Two of these hold the three plates of a tiny gearbox together. Stations run along the post from the mounting face, toward the motor.
- Front plate: 2.05 mm hole, inner seat at 1.15. An M1.4 screw enters from the front, its head bearing at 0.35 and its tip at 2.85.
- Loose sleeve, 2.05 mm bore: 1.15 to 5.2.
- Middle plate, 2.05 mm hole: 5.2 to 6.0.
- Rear plate, 1.8 mm hole, countersunk to 2.4 at the rear: 8.2 to 9.0. The motor lies flat at 9.0, so nothing may stand out there.
- The screw must clamp front plate, sleeve and middle plate without play.
- Room round the axis between the middle and rear plates: 2 mm radius.
- A push on the output shaft pulls each post with 50 N.
- One million a year.

All the faces are round and share one axis, so this is an automatic-lathe part, in brass C260 that is soft enough to rivet.

A 2.9 mm body fills the 2.2 mm between middle and rear plates and gives each a shoulder. The 1.77 mm tail is riveted into the countersink and ends flush at 9.0.

Forward runs a 2.03 mm stem. It lines up sleeve and plates, and pilots the front plate over 0.6 mm. It stops at 0.55, which is 0.2 mm short of the screw's head, so the head clamps the plates and not the stem.

The M1.4 thread is 2.8 mm deep in a longer drilled hole, so the screw does not bottom. Beside it 0.31 mm of wall remains, 1.7 mm² in all. The 50 N adds 29 MPa there to the screw's own pull.

CAD program (build123d, mm):

```python
"""Post. Built at its stations along the shaft: stem, shoulder, and a tail that is riveted flush."""

from build123d import *

PLATE_T = 0.8
MIDDLE_Z, GEARBOX_L = 5.2, 9
REAR_Z = GEARBOX_L - PLATE_T
POST_D = 2.9
STEM_D = 2.03
STEM_Z, STEM_MOUTH = 0.55, 1.55  # the stem pilots the front plate over 0.6, and ends 0.2 under the screw's head
TAIL_D = 1.77
TAIL_HEAD = 2.4
TAIL_STOCK = 0.12
FRAME_THREAD = 1.4
FRAME_PITCH = 0.3
POST_THREAD_L, POST_DRILL_L = 2.8, 3.4
LEAD_IN = 0.1


def half_section(*points):
    """A closed outline of (radius, z) points, ready to revolve about Z."""
    with BuildSketch(Plane.XZ) as outline:
        Polygon(*points, align=None)
    return outline.sketch


riveted = True

stem, tail, shoulder_z = STEM_D / 2, TAIL_D / 2, MIDDLE_Z + PLATE_T
head = [(tail, GEARBOX_L - (TAIL_HEAD - TAIL_D) / 2), (TAIL_HEAD / 2, GEARBOX_L), (0, GEARBOX_L)]
stock = [(tail, GEARBOX_L + TAIL_STOCK), (0, GEARBOX_L + TAIL_STOCK)]
with BuildPart() as part:
    revolve(half_section((0, STEM_Z), (stem - LEAD_IN, STEM_Z), (stem, STEM_Z + LEAD_IN), (stem, shoulder_z), (POST_D / 2, shoulder_z),
                         (POST_D / 2, REAR_Z), (tail, REAR_Z), *(head if riveted else stock)), Axis.Z)
    # M1.4 for the frame screw
    mouth, thread, core = STEM_MOUTH / 2, FRAME_THREAD / 2, (FRAME_THREAD - FRAME_PITCH) / 2
    revolve(half_section((0, STEM_Z), (mouth, STEM_Z), (thread, STEM_Z + mouth - thread), (thread, STEM_Z + POST_THREAD_L),
                         (core, STEM_Z + POST_THREAD_L), (core, STEM_Z + POST_DRILL_L), (0, STEM_Z + POST_DRILL_L + 0.6 * core)), Axis.Z, mode=Mode.SUBTRACT)

result = part.part
```
